- Connects a locking arm above the hand to a cuff on the finger, and pulls on the cuff when the arm is locked.
- Cuff end: turns on an M2 screw fixed in the cuff's lug, with 3.4 mm between the lug and the screw's head.
- Arm end: an M2 × 6 screw with a nylon locking patch passes loosely through the arm, and its tip reaches 2.6 mm into this part. The screw has to stay fast here while the arm turns on it.
- The distance between the two screws must be adjustable from 14 to 34 mm in 5 mm steps, to suit different fingers.
- Greatest pull: 27 N, at the 14 mm setting.
- Quantity: 80 a year. Used indoors, dry.

For a pull of 27 N a simple flat bar is enough. It is laser-cut from 3 mm acrylic, 5 wide with round ends, and leaves 0.4 of end play at the lug. The arm lies beside the bar, so its pull acts 3.4 / 2 + 1.5 = 3.2 mm off the bar's middle and bends it. Across a tapped hole that makes at most 27 × 3.2 / ((5 − 2) × 3² / 6) + 27 / ((5 − 2) × 3) = 22 MPa.

The two ends need different holes. At the foot a drilled 2.1 hole lets the bar turn on the lug's screw. The other five, at 14, 19, 24, 29 and 34 mm, must grip a screw. One that cuts its own thread would crack acrylic, so these are drilled 1.6 and tapped M2, which gives the screw 2.6 mm of thread. The thread alone wouldn't keep it fast, as it can't be drawn tight without clamping the arm; its nylon patch does. The bar is annealed afterwards.

Moving the screw to another hole changes the length, so the same bar serves every finger.

The model, in build123d:

```python
"""Long link."""

from build123d import *

M2 = 2
PIVOT_D = 2.1
SHEET = 3
BAR_W = 5
FIRST_HOLE, HOLE_PITCH = 14, 5
LONG_HOLES = 5


def hole_at(number):
    return FIRST_HOLE + (number - 1) * HOLE_PITCH


holes = LONG_HOLES

with BuildPart() as link:
    with BuildSketch():
        with Locations((hole_at(holes) / 2, 0)):
            SlotCenterToCenter(hole_at(holes), BAR_W)
    extrude(amount=SHEET)
    Hole(PIVOT_D / 2)
    with Locations(*[(hole_at(n + 1), 0) for n in range(holes)]):
        Hole(M2 / 2)

result = link.part
```
